A printer's control cabinet has two doors that swing on vertical pivots at their outer edges. One such part spans the cabinet above the doors and one below; the same piece should serve both places.

- The cabinet is 847.6 mm wide inside, of thin sheet steel that can be welded. The inside of its front skin lies 8.8 mm in front of the pivot line.
- Pivots: shoulder screws with M5 threads 5 mm long, 367 mm either side of the middle.
- Each door carries a hook that ends its swing against a second screw of the same kind. That screw stands 82.8 mm towards the middle from the pivot and 19.1 mm behind it.
- A door weighs about 3 kg. A 50 N pull on its free edge, 370 mm from the pivot, puts some 220 N on the stop screw.
- No nuts can be reached.
- Yearly need: 200.

Everything here is a few threaded holes in a narrow band across the cabinet, so stock flat bar does it: 35 by 5 mm S235, sawn to 847.6 mm and drilled in a jig. There is nothing to fold or mill. Welded at its ends and along the front skin, it also stiffens the door opening.

The 5 mm thickness matches the screws' thread length, so each M5 is held over its full 5 mm without a nut.

The width follows from the hole positions. The front edge meets the skin 8.8 mm ahead of the pivots, and the rear edge lies 26.2 mm behind them. That leaves 7 mm of steel from the stop screw's centre to the edge, enough for 220 N.

The four holes are symmetrical about the middle and go right through, so screws can enter from either face. The same bar works above and below the doors.

The model, in CadQuery:

```python
"""Door rail."""

import math
import cadquery as cq

BOTH = (-1, 1)

THIN = 1.2
CAB_W = 850
CAB_IN = CAB_W / 2 - THIN
DOOR_T = 20
PIVOT_X = 367
DOOR_RAIL = (35, 5)
STAY_R = 85
STAY_PIN_ANGLE = 13
STAY_PIN = (STAY_R * math.cos(math.radians(STAY_PIN_ANGLE)), STAY_R * math.sin(math.radians(STAY_PIN_ANGLE)))
PIVOT_HOLES = [(s * (PIVOT_X - x), -y) for s in BOTH for x, y in ((0, 0), STAY_PIN)]

rail = (
    cq.Workplane("XY")
    .box(2 * CAB_IN, *DOOR_RAIL, centered=(True, True, False))
    .translate((0, (DOOR_T - DOOR_RAIL[0]) / 2 - THIN, 0))
    .faces(">Z")
    .workplane(origin=(0, 0, 0))
    .pushPoints(PIVOT_HOLES)
    .hole(5)
)

result = rail
```
